- Rocks through 39° and strokes a small water cylinder in a toy; a mirrored lever shares the work on the far side.
- Datum: the pivot's centre on the case's side face. x points to the rear, y up, z outboard.
- Pivot: a plain post, 4.65 mm across and 5.2 mm long.
- Input at (−15, −0.6): a 4.6 mm snap stud on a link. Its shoulder is at z = 9.0, its barbs 5.2 mm further out. Under the shoulder the link fills z = 7.2 to 9.0, and 4.8 mm above the stud it thickens outward.
- Output at (0, −31.5): the neck of the cylinder's rod, free from z = −4.2 to 1.2, 3.8 mm across with flats 2.9 mm apart along the rod. In use the rod stays at least 53° off the lever's length; for fitting it can be swung in line.
- Load: up to 9.3 N at the rod.
- No tools to fit it. 100,000 a year.

The three connections lie at three depths, so the lever is a stepped piece, and moulded ABS gives the steps for nothing. The main limb lies 0.2 mm off the case and ends at z = 7.0, just under the sweeping link. It is hollow toward the case, with 1.3 mm sides and a 1.5 mm roof.

The elbow has to get outside the link's thin end. It rises beside it and holds a 4.8 mm eye at z = 9.2 to 14.0, with 0.2 mm free at each face. A raised ring shields the stud's barbs. At 9.3 N on the rod the elbows of both levers together see 9.3 × 31.5 / 15 = 20 N, about 10 N each, so a 2 mm web braces this one to the limb.

The lower end steps inboard to z = −4 and is 5 mm thick, to fill the rod's neck. Its 4 mm hole opens through a 3.1 mm slot. The neck's flats pass when the rod hangs in line; at working angles the full 3.8 mm can't get out.

CAD program (OpenSCAD, mm):

```openscad
// Near lever.

$fn = 192;
eps = 0.01;

HOLE = 4.0;
BEAM_T = 5.0;
WALL = 1.5;
DRAFT = 1.0;
CORE_DRAFT = 0.6;
SHUT_OFF = 3.0;
PLAY = 0.2;
STUD = 4.6;
STUD_L = 5.2;
STUD_ROOM = 6.0;
STUD_BORE = STUD + PLAY;
CASE_Z = 16.0;
DRIVE_FACE_Z = 23.0;
ROD_LINK_Z = DRIVE_FACE_Z + PLAY;
ROD_LINK_THIN = 1.8;
ELBOW_Z = ROD_LINK_Z + ROD_LINK_THIN + PLAY;
SHAFT = [0, 0];
LEVER_L = 31.5;
ELBOW = [-15.0, -0.6];
LEVER_END_Z = 12.0;
LEVER_TOP_Z = 23.0;
NECK_FLATS = 2.9;  // between the flats on the rod's neck
LEVER_PARTING = CASE_Z + PLAY;

function xy(corner) = [corner.x, corner.y];

// The normal to the left of the way from a to b.
function normal(a, b) = let (u = (b - a) / norm(b - a)) [-u.y, u.x];

// Points through corners [x, y], or [x, y, radius] where they are rounded.
// Corners run counterclockwise; the outline is inset by "by".
function outline(corners, by = 0) = [
    let (n = len(corners))
    for (i = [0 : n - 1])
        let (
            p = xy(corners[i]),
            a = normal(xy(corners[(i + n - 1) % n]), p),
            b = normal(p, xy(corners[(i + 1) % n])),
            mitre = (a + b) / (1 + a * b),
            radius = len(corners[i]) == 3 ? corners[i][2] : 0,
            start = atan2(a.y, a.x),
            turn = atan2(cross(a, b), a * b),
            r = sign(turn) * radius,
            steps = radius > 0 ? ceil(abs(turn) * $fn / 360) : 0
        )
        for (k = [0 : steps])
            steps == 0
                ? p + by * mitre
                : let (t = start + turn * k / steps)
                  p + r * mitre + (by - r) * [cos(t), sin(t)]
];

function disc(d, centre) =
    [for (i = [0 : $fn - 1]) centre + d / 2 * [cos(i * 360 / $fn), sin(i * 360 / $fn)]];

function box(x0, x1, y0, y1) = [[x0, y0], [x1, y0], [x1, y1], [x0, y1]];

// The outline drawn from z0 to z1, narrowing on its way.
// "lead" lengthens it backwards from z0, on the same draft.
module prism(corners, z0, z1, taper = DRAFT, lead = 0) {
    way = sign(z1 - z0);
    ends = way > 0 ? [z0 - lead, z1] : [z1, z0 + lead];
    n = len(outline(corners));
    polyhedron(
        points = [
            for (z = ends)
                for (p = outline(corners, (z - z0) * way * tan(taper)))
                    [p.x, p.y, z]
        ],
        faces = [
            [for (i = [0 : n - 1]) i],
            [for (i = [0 : n - 1]) 2 * n - 1 - i],
            for (i = [0 : n - 1]) [i, i + n, (i + 1) % n + n, (i + 1) % n]
        ],
        convexity = 4
    );
}

module pocket(corners, z0, z1, taper = DRAFT)
    prism(corners, z0, z1, taper, eps);

// A body that is drafted both ways from its parting plane.
module slab(corners, z0, z1, parting) {
    prism(corners, parting, z0);
    prism(corners, parting, z1);
}

module bore(d, z0, z1, centre)
    translate([centre.x, centre.y, z0]) cylinder(d = d, h = z1 - z0);

// A hole that is d across at one end and opens with draft toward the other.
module eye(d, narrow, wide, centre)
    pocket(disc(d, centre), narrow, wide, -CORE_DRAFT);

module under_elbow()
    pocket(box(ELBOW.x - 4.7, ELBOW.x + 4.7, -6.1, ELBOW.y + 4.7), LEVER_PARTING, ELBOW_Z, SHUT_OFF);

// X and Y start at the pivot's axis, Z at the toy's middle plane: the case's side face, the brief's z = 0, is at Z = 16 here.
// The rod's neck goes in through the slot at -Y.
module near_lever() {
    head = [0, -LEVER_L];
    spare = [7.9, 0.6 - LEVER_L];
    z0 = LEVER_PARTING;
    body = [[-3.2, 4.3, 3.9], [-8, -9, 25], [-4.2, -27.3], [3.6, -27.3], [5, -15, 30], [4.3, 4.3, 3.9]];
    end = [[-4.2, -24], [-4.2, -35.2, 1], [11.7, -35.2, 3.9], [11.7, -27.2, 3.9], [5.5, -26.5], [3.3, -23]];
    knee = [[ELBOW.x - 4, -5.3], [ELBOW.x - 4, -12, 1.5], [-6, -12], [-6, -5.3]];
    jaw = (NECK_FLATS + PLAY) / 2;
    mouth = [[-jaw, -LEVER_L], [-jaw, -33.4], [-2.5, -35.4], [2.5, -35.4], [jaw, -33.4], [jaw, -LEVER_L]];
    top = LEVER_TOP_Z;
    end_top = LEVER_END_Z + BEAM_T;
    eye_top = ELBOW_Z + STUD_L - 2 * PLAY;

    difference() {
        union() {
            // body, sloping down to the end
            difference() {
                prism(body, z0, top);
                rotate([90, 0, 90])
                    linear_extrude(20, center = true)
                        polygon(outline([[-18, top], [-22, top, 9], [-27.4, end_top + 1], [-28, top + 1], [-18, top + 1]]));
            }
            // bridge to the elbow
            difference() {
                prism(knee, z0, eye_top);
                rotate([90, 0, 0])
                    linear_extrude(40, center = true)
                        polygon([[-5, top - 1.6], [-5, eye_top + 1], [ELBOW.x + 3.2, eye_top + 1]]);
            }
            prism([[-14, -11.5], [-4.5, -25.8], [-4, -11.5]], z0, z0 + 2);
            slab(end, LEVER_END_Z, end_top, z0);
            // elbow
            prism(box(ELBOW.x - 3.7, ELBOW.x + 3.7, -6.5, ELBOW.y), ELBOW_Z, eye_top);
            prism(disc(8, ELBOW), ELBOW_Z, eye_top);
            prism(disc(7.6, ELBOW), eye_top, eye_top + 1.2);
        }
        under_elbow();

        // hollows
        intersection() {
            pocket(outline(body, 1.3), z0, top - WALL);
            pocket(box(-9, 9, -21, -4), z0, top - WALL);
        }
        pocket(box(ELBOW.x - 2.6, ELBOW.x + 3, -10.6, -7.3), z0, eye_top - WALL);
        pocket(box(ELBOW.x + 2.5, -8.3, -10.6, -7.3), z0, top - 0.5);

        // stud holes
        eye(STUD_BORE, z0, top + eps, SHAFT);
        eye(STUD_BORE, ELBOW_Z, eye_top + eps, ELBOW);
        bore(STUD_ROOM - 0.4, CASE_Z + STUD_L - PLAY, top + 1, SHAFT);
        bore(STUD_ROOM, eye_top, eye_top + 2, ELBOW);

        // rod holes and the slot for the neck
        for (face = [LEVER_END_Z - 1, end_top + 1]) {
            eye(HOLE, z0, face, head);
            eye(HOLE, z0, face, spare);
            pocket(mouth, z0, face, -CORE_DRAFT);
        }
    }
}

near_lever();
```
